To stop radio noise near 13 GHz leaking from a two-part metal plug housing, the seam on each side needs a conducting seal. The upper half has a groove, 1.0 wide and 0.6 deep, which the lower half's flat face closes. With x from the plug's middle and y from its tip, the groove's centre runs from (6.4, 29.0) to (6.4, 50.5), (5.3, 51.6) and (5.3, 63.3), then inward to a metal cable anchor whose side is at x 3.5 and must be earthed. Four M1.6 screws close the housing, so the seal must be soft. The case reaches 70 °C. Two go in each plug: 400,000 a year.

Small screws can't flatten a stiff seal, so this is a cord of silicone filled to conduct. It is 0.8 in diameter and is squeezed to the groove's 0.6 depth, which is 25%. Its section of 0.50 mm² fits the groove's 0.60 mm², so the rubber has somewhere to go and the metal faces can still close.

The cord is compression moulded to the line of the groove, with 1.0 mm bend radii. A straight cord would have to be coaxed round three corners at assembly and would tend to spring out. The inner end runs to x 3.35, 0.15 past the anchor's side, so it is pressed against the metal and earths it.

A round section in a flat path can be turned over, so one shape serves the left and right sides, and one mould makes both.

The model, in FreeCAD:

```python
"""Shield gasket."""

import math

import FreeCAD as App
import Part
from FreeCAD import Vector

rear_x = 4.2
play = 0.1
tail_w = 11.6
card_end = 50
head_y = 62.5
head_w = 7
head_l = 1.6
gasket_d = 0.8
groove_w = 1
gasket_x, gasket_y = tail_w / 2 + play + groove_w / 2, head_y + head_l / 2
neck_x = rear_x + 1.1

# the 45 degree jog has bends of radius groove_w
bend = groove_w * math.tan(math.radians(22.5))
bend_xy = bend * math.sqrt(0.5)


def bend_arc(start, end, center):
    middle = ((start + end) * 0.5 - center).normalize() * groove_w + center
    return Part.Arc(start, middle, end).toShape()


p0 = Vector(gasket_x, 29.2, 0)
p1 = Vector(gasket_x, card_end + 0.5 - bend, 0)
p2 = Vector(gasket_x - bend_xy, card_end + 0.5 + bend_xy, 0)
p3 = Vector(neck_x + bend_xy, card_end + 1.6 - bend_xy, 0)
p4 = Vector(neck_x, card_end + 1.6 + bend, 0)
p5 = Vector(neck_x, gasket_y - groove_w, 0)
p6 = Vector(neck_x - groove_w, gasket_y, 0)
p7 = Vector(head_w / 2 - 0.15, gasket_y, 0)

path = Part.Wire([
    Part.LineSegment(p0, p1).toShape(),
    bend_arc(p1, p2, p1 - Vector(groove_w, 0, 0)),
    Part.LineSegment(p2, p3).toShape(),
    bend_arc(p3, p4, p4 + Vector(groove_w, 0, 0)),
    Part.LineSegment(p4, p5).toShape(),
    bend_arc(p5, p6, p5 - Vector(groove_w, 0, 0)),
    Part.LineSegment(p6, p7).toShape(),
])

profile = Part.Wire([Part.makeCircle(gasket_d / 2, p0, Vector(0, 1, 0))])
gasket = path.makePipeShell([profile], True, False)

result = gasket
Part.show(result)
```
